- 800 a year, all alike: half of the drone's motors turn clockwise and half anticlockwise.
- Job: turn with the motor's bell and draw cooling air up through the windings.
- Datum: the bell's flat top face, on the motor's axis.
- Bell: 168 mm across, with air windows between radii of 40 and 76 mm. It is tapped M3 at three even places on a 124 mm circle, the first of them square to the length of the propeller's seat.
- Hub: 70 mm across, rises 7 mm through the middle of the cover. The propeller's seat, 66 mm wide and 155 mm long, lies on it, so the cover must stay below 7 mm.
- Speed: to 2,150 rpm.
- Air from the windings is hot; rain and grit come in from outside.
- Removed to reach the screws that hold the motor.

One part has to pump air in either sense of rotation, so its twelve vanes are straight and radial. They hang 4 mm from a 2.5 mm disc down to the bell, from 50 to 86 mm of radius, over and beyond the windows. Air leaves through thirty notches, 11 mm wide, in a rim 192 mm across, and downward through the open ring, 10 mm wide, between the rim and the bell. The top is at 6.5 mm, half a millimetre under the propeller's seat. The button heads of the M3 screws reach 8.15 mm, but stand beside the seat and clear it by 3 mm. A seat bolted on a quarter turn round would land on one of them and sit askew, and its four screws, which stand in a square, allow that. So each head must be sunk in a moulded recess, 6.5 mm wide and 1.7 mm deep, which the model still lacks. The heads then reach 6.45 mm and pass under the seat either way round, and 4.8 mm of disc and boss stay beneath them.

Vanes, notches and screw bosses would take long to mill, and 800 a year pay for a mould. Glass-filled PA6 stands the warm air and stays stiff. At full speed the rim moves at 22 m/s, which stresses it by less than 1 MPa.

The mould opens along the axis. Its halves shut on each other in the notches, so the rim leans 5 degrees there. The vanes taper by 2 degrees and the notches by 3.

The model, in CadQuery:

```python
"""Fan cover. A disc over the bell whose vanes fling the cooling air out through the notched rim.

Its origin is on the motor's axis, 96 mm below the bell's top face.
"""

import math
import cadquery as cq

CLEAR = {3: 3.4, 4: 4.5, 5: 5.5, 6: 6.6, 8: 9, 10: 10.5, 12: 12.2}


def sin(degrees):
    return math.sin(math.radians(degrees))


def cos(degrees):
    return math.cos(math.radians(degrees))


def tan(degrees):
    return math.tan(math.radians(degrees))


def circle_of(radius, angles, z=0):
    return [(radius * cos(a), radius * sin(a), z) for a in angles]


BELL_TOP = 96
BELL_HUB_D = 70
FAN_D, FAN_TOP, FAN_T, FAN_VENTS, FAN_VENT_W, FAN_VANES, FAN_CIRCLE = 192, 102.5, 2.5, 30, 11, 12, 124
FAN_RIM_Z, FAN_RIM_T, FAN_RIM_LEAN = BELL_TOP - 1, 2, 5  # the mould's halves shut on each other in the notches, so the rim leans
THIRDS = (0, 120, 240)

FAN_SPOTS = [p[:2] for p in circle_of(FAN_CIRCLE / 2, THIRDS)]


def fan_rim(z, inset=0):
    """The point of the rim's half section at this height."""
    return FAN_D / 2 - inset - (z - FAN_RIM_Z) * tan(FAN_RIM_LEAN), z


r, under, hub = FAN_D / 2, FAN_TOP - FAN_T, BELL_HUB_D / 2 + 0.3

# the disc and its rim, with the inside corner between them rounded
cover = (
    cq.Workplane("XZ")
    .polyline([(hub, FAN_TOP), fan_rim(FAN_TOP), fan_rim(FAN_RIM_Z), fan_rim(FAN_RIM_Z, FAN_RIM_T), fan_rim(under, FAN_RIM_T), (hub, under)])
    .close()
    .revolve(360, (0, 0, 0), (0, 1, 0))
    .edges(cq.selectors.RadiusNthSelector(1))
    .fillet(FAN_RIM_T / 2)
)

vents = (
    cq.Workplane("XY", origin=(0, 0, FAN_RIM_Z))
    .polarArray(r, 0, 360, FAN_VENTS)
    .rect(10, FAN_VENT_W)
    .extrude(under - FAN_RIM_Z, taper=3)
)

vanes = (
    cq.Workplane("XY", origin=(0, 0, under))
    .polarArray(FAN_CIRCLE / 2 + 6, 0, 360, FAN_VANES)
    .rect(36, 1.8)
    .extrude(BELL_TOP - under, taper=2)
)

bosses = (
    cq.Workplane("XY", origin=(0, 0, under))
    .pushPoints(FAN_SPOTS)
    .circle(4)
    .extrude(BELL_TOP - under, taper=2)
)

holes = (
    cq.Workplane("XY", origin=(0, 0, FAN_TOP))
    .pushPoints(FAN_SPOTS)
    .circle(CLEAR[3] / 2)
    .extrude(BELL_TOP - FAN_TOP)
)

result = cover.cut(vents).union(vanes).union(bosses).cut(holes)
```
